- Three of these tie the two side rails of a child's deck chair seat; two of them hold the front of the sling.
- Datum: the inner face of one rail. The other rail's inner face is 322.8 mm away.
- Each rail has a blind, flat-bottomed socket, 22 mm across and 17 mm deep. The rod sets the distance between the rails by bottoming in both. A brad, 1.6 mm thick and 30 mm long, is driven through each rail's under edge into the rod and pins the joint.
- Worst load: someone sits on the bare bar, 700 N at mid-span.
- The joints are wetted by rain and racked whenever the chair is dragged.
- Bare legs touch the bar in full sun.
- Needed: 6,000 a year.

Bending sets the material. With 700 N in the middle of 322.8 mm the moment is 56 N·m, and a rod that fits the socket sees about 55 MPa. Clear, straight-grained pine breaks at about 80 MPa, so it will do, but a knot will not. Wood also stays touchable in the sun.

Rod is sanded to 21.9 mm, which leaves 0.1 mm for waterproof glue, and sawn to a stop at 356.8 mm, the clear span plus two socket depths. A blind socket traps air and glue. A 1.5 mm chamfer on each end leads the rod in and holds the spare glue. A shallow flute, 0.6 mm deep, runs about 19 mm from each end, 2 mm past the socket's mouth, so that the air can escape.

CAD program (FreeCAD, mm):

```python
"""Seat dowel, along x. The origin is at its mid-length, 161.4 mm from the inner face of either rail."""

import math

import FreeCAD as App
import Part
from FreeCAD import Vector

CHAIR_WIDTH = 560  # over the armrests
WIDTH = 48
THICK = 22  # rails, prop legs and posts
SOCKET_D = 22
SOCKET_DEPTH = 17
DOWEL_D = SOCKET_D - 0.1  # rod of the socket's size, sanded to gauge
DOWEL_CHAMFER = 1.5  # leads in, and takes the spare glue
FLUTE_R, FLUTE_DEPTH = 4, 0.6  # under each end, lets the air out of the socket
WASHER_T = 1.6
SPACER_T = 1.5
ARM_Y = CHAIR_WIDTH / 2
PROP_Y = ARM_Y - WIDTH - WASHER_T  # outer face of the prop legs and posts, from the middle of the chair
BACK_Y = PROP_Y - THICK - SPACER_T
SEAT_Y = BACK_Y - THICK - SPACER_T
SEAT_DOWEL_L = 2 * (SEAT_Y - THICK + SOCKET_DEPTH)
length = SEAT_DOWEL_L

mid = FLUTE_R * math.sqrt(0.5)
start = Vector(-SOCKET_DEPTH - FLUTE_R, 0, 0)
top_start = Vector(-SOCKET_DEPTH, FLUTE_R, 0)
top_end = Vector(SOCKET_DEPTH, FLUTE_R, 0)
end = Vector(SOCKET_DEPTH + FLUTE_R, 0, 0)
profile = Part.Wire([
    Part.Arc(start, Vector(-SOCKET_DEPTH - mid, mid, 0), top_start).toShape(),
    Part.LineSegment(top_start, top_end).toShape(),
    Part.Arc(top_end, Vector(SOCKET_DEPTH + mid, mid, 0), end).toShape(),
    Part.LineSegment(end, start).toShape(),
])
flute = Part.Face(profile).revolve(Vector(0, 0, 0), Vector(1, 0, 0), 360)

rod = Part.makeCylinder(DOWEL_D / 2, length, Vector(-length / 2, 0, 0), Vector(1, 0, 0))
rims = [e for e in rod.Edges if isinstance(e.Curve, Part.Circle)]
rod = rod.makeChamfer(DOWEL_CHAMFER, rims)
for x in (-length / 2, length / 2):
    rod = rod.cut(flute.translated(Vector(x, 0, FLUTE_DEPTH - FLUTE_R - DOWEL_D / 2)))

result = rod
Part.show(result)
```
